- Stays under a long lens and slides into a dovetail clamp. 1,500 a year.
- Datum: the clamp's floor and the plate's middle. The clamp is 72 mm long and grips a 38 mm width, by 45 degree flanks that start 1.5 mm up. Its lips are 4 mm high and 34.4 mm apart when closed.
- The clamp's knob reaches 6.7 mm above the floor and must pass under the lens.
- The floor has channels 13 mm wide and 2.2 mm deep, from 18 mm either side of the middle to the ends. The plate should stop against their ends after at least 12.5 mm of slide each way.
- A 1/4-20 screw holds the lens. It has an 11 mm head 4.2 mm high and a waist 4.5 mm across and 4.5 mm long. It must slide at least 30 mm along the plate and not get lost.
- Loads: 1,400 N of clamping; a 250 N lens 50 mm above the plate. The lens should not twist.

Flat bar of 6061-T6, milled underside first and then anodised, gives the plate accurate flanks and low weight. It is 85 mm long and 9 mm high, so the lens clears the clamp's knob by over 2 mm. The grooves above the flanks go up to 4.5 mm, past the 4 mm lips.

A pocket 5 mm deep hides the screw's head. It leaves a rail only 1.5 mm thick beside each groove. There 1,400 N at a lever of 2.1 mm bends 64 mm of rail to about 120 MPa, half of yield.

The screw's waist runs in a slot 4.8 mm wide, with 36 mm of travel. Its thread is too big for the slot, and gets in only through a tapped 1/4-20 hole at one end.

M3 screws 37 mm either side of the middle hang into the channels and stop the slide at 16.25 mm. Two long recesses on top, 0.8 mm deep, take rubber pads that keep the lens from twisting.

The model, in CadQuery:

```python
"""Camera plate."""

import cadquery as cq

DOVE_W, DOVE_LAND, DOVE_DEPTH = 38, 1.5, 3
INCH = 25.4
CAMERA_D = INCH / 4
PLATE_L, PLATE_H, PLATE_CORNER, PLATE_EDGE = 85, 9, 4, 0.6
POCKET_W, POCKET_L, POCKET_DEPTH, POCKET_CORNER = 29, 64, 5, 6
OPENING_D, OPENING_X, OPENING_Y = 7.2, 9, 26.4
STOP_M = 3
STOP_Y = 37
STOP_SEAT_D = 7.5
STOP_SEAT_DEPTH = 1.2
SLOT_W, SLOT_Y = 4.8, 18
PAD_W = 4
PAD_L = 72
PAD_X = 15.8
PAD_SUNK = 0.8
PAD_PLAY = 0.2


side, neck, roof = DOVE_W / 2, DOVE_W / 2 - DOVE_DEPTH, DOVE_LAND + DOVE_DEPTH
plate = (
    cq.Workplane("XY")
    .box(DOVE_W, PLATE_L, PLATE_H, centered=(True, True, False))
    .edges("|Z")
    .fillet(PLATE_CORNER)
    .faces("<Z")
    .edges()
    .chamfer(PLATE_EDGE)  # leads the plate in between the lips
)

groove = (
    cq.Workplane("XZ")
    .polyline([(side, DOVE_LAND), (side, roof), (neck, roof)])
    .close()
    .extrude(PLATE_L, both=True)
)
plate = plate.cut(groove).cut(groove.mirror("YZ"))

pocket = (
    cq.Workplane("XY")
    .box(POCKET_W, POCKET_L, POCKET_DEPTH, centered=(True, True, False))
    .edges("|Z")
    .fillet(POCKET_CORNER)
)
plate = plate.cut(pocket)

top = (0, 0, PLATE_H)
plate = (
    plate.faces(">Z")
    .workplane(origin=top)
    .rarray(OPENING_X, 2 * OPENING_Y, 3, 2)
    .circle(OPENING_D / 2)
    .cutThruAll()
    .faces(">Z")
    .workplane(origin=top)
    .slot2D(2 * SLOT_Y + SLOT_W, SLOT_W, 90)
    .cutThruAll()
    .faces(">Z")
    .workplane(origin=top)
    .pushPoints([(0, -SLOT_Y)])
    .circle(CAMERA_D / 2)  # 1/4-20 UNC entry that keeps the screw captive
    .cutThruAll()
    .faces(">Z")
    .workplane(origin=top)
    .pushPoints([(-PAD_X, 0), (PAD_X, 0)])
    .slot2D(PAD_L + PAD_PLAY, PAD_W + PAD_PLAY, 90)
    .cutBlind(-PAD_SUNK)
    .faces("<Z")
    .workplane(origin=(0, 0, 0))
    .pushPoints([(0, -STOP_Y), (0, STOP_Y)])
    .cboreHole(STOP_M, STOP_SEAT_D, STOP_SEAT_DEPTH)
)

result = plate
```
